- An arm that dispenses wax hangs from two rails, which span the frame of a bench instrument. This is the rail, for both places: 4,000 a year.
- Datum: midway between the arm's two screws on this rail, on the arm's flat top face.
- The arm's M4 screws come from below, 45 mm to each side.
- The frame's uprights have flat faces 236 mm to each side. In each, two M4 screws come from outside, 12 and 24 mm above the datum and in line with the arm's screws.
- The arm weighs about 20 N with its dispenser; a magnifier of unknown weight may be added later. Its centre of mass lies 129 mm ahead of the front rail's screws, and the rear rail's screws are 102 mm behind those.
- A tank's heater is 71 mm above the datum.
- Nobody can hold a nut in there once the frame stands.

The arm overhangs, so the front rail carries more than its weight: 20 x (129 + 102) / 102 = 45 N. The rear rail is pulled upwards.

- **Section:** an angle, with a 21 mm flange on the arm and a 37.5 mm upright web. Each arm screw brings 22.5 N, 191 mm from the rail's end, which makes 4,300 N mm. At the nut holes the angle has about 610 mm³, so it sees 7 MPa, with room for a magnifier. A flat strip 21 mm wide would have 15.6 x 1.9² / 6 = 9.4 mm³ there, see 460 MPa and bend for good.
- **Ends:** tabs 21 mm deep and 26 mm high are turned in the same direction as the flange, 472 mm apart over their faces.
- **Nuts:** six M4 clinch nuts, so every screw goes in from one side.
- **Symmetry:** left and right are alike. Turned round, the same rail fits the other place.

It is laser-cut from 1.9 mm galvanised steel, with three bends.

The model, in CadQuery:

```python
"""Cross rail. The origin is in the web's outer face; the brief's datum is at (0, 14, 0)."""

import cadquery as cq

FRAME_T = 1.9
SUPPORT_X = 236
RAIL_H = 37.5
RAIL_BOLT_Y = 14
RAIL_BOLT_Z = (12, 24)
CLINCH = {3: (4.2, 6.3, 1.5), 4: (5.4, 7.9, 2)}  # self-clinching nuts by thread: shank, body, height
BEAM_BOLT_X = 45
RAIL_D = 21


def folded(length, height, bends):
    """A solid block, rounded by 2t along the chosen edges like the outside of a folded sheet; hollow() gives the bends their inside radius, t."""
    t = FRAME_T
    return (
        cq.Workplane("XY")
        .box(length, RAIL_D, height, centered=(True, False, False))
        .edges(bends)
        .fillet(2 * t)
    )


def hollow(length, height, bends):
    """The space inside the folds."""
    t = FRAME_T
    return (
        cq.Workplane("XY")
        .box(length, RAIL_D - t, height, centered=(True, False, False))
        .edges(bends)
        .fillet(t)
        .translate((0, t, 0))
    )


def rail():
    x = SUPPORT_X
    web_bend = "|X and <Y and <Z"
    angle = folded(2 * (x - 6), RAIL_H, web_bend).cut(
        hollow(2 * (x - 6), RAIL_H - FRAME_T, web_bend).translate((0, 0, FRAME_T))
    )
    end_bends = "|Z and <Y"
    channel = folded(2 * x, 31 - 5, end_bends).cut(
        hollow(2 * (x - FRAME_T), 31 - 5, end_bends)
    )
    return angle.union(channel.translate((0, 0, 5)))


shank = CLINCH[4][0]

rail_nut_holes = (
    cq.Workplane("YZ", origin=(-SUPPORT_X, 0, 0))
    .pushPoints([(RAIL_BOLT_Y, z) for z in RAIL_BOLT_Z])
    .circle(shank / 2)
    .extrude(2 * SUPPORT_X)
)
beam_nut_holes = (
    cq.Workplane("XY")
    .pushPoints([(-BEAM_BOLT_X, RAIL_BOLT_Y), (BEAM_BOLT_X, RAIL_BOLT_Y)])
    .circle(shank / 2)
    .extrude(FRAME_T)
)

result = rail().cut(rail_nut_holes).cut(beam_nut_holes)
```
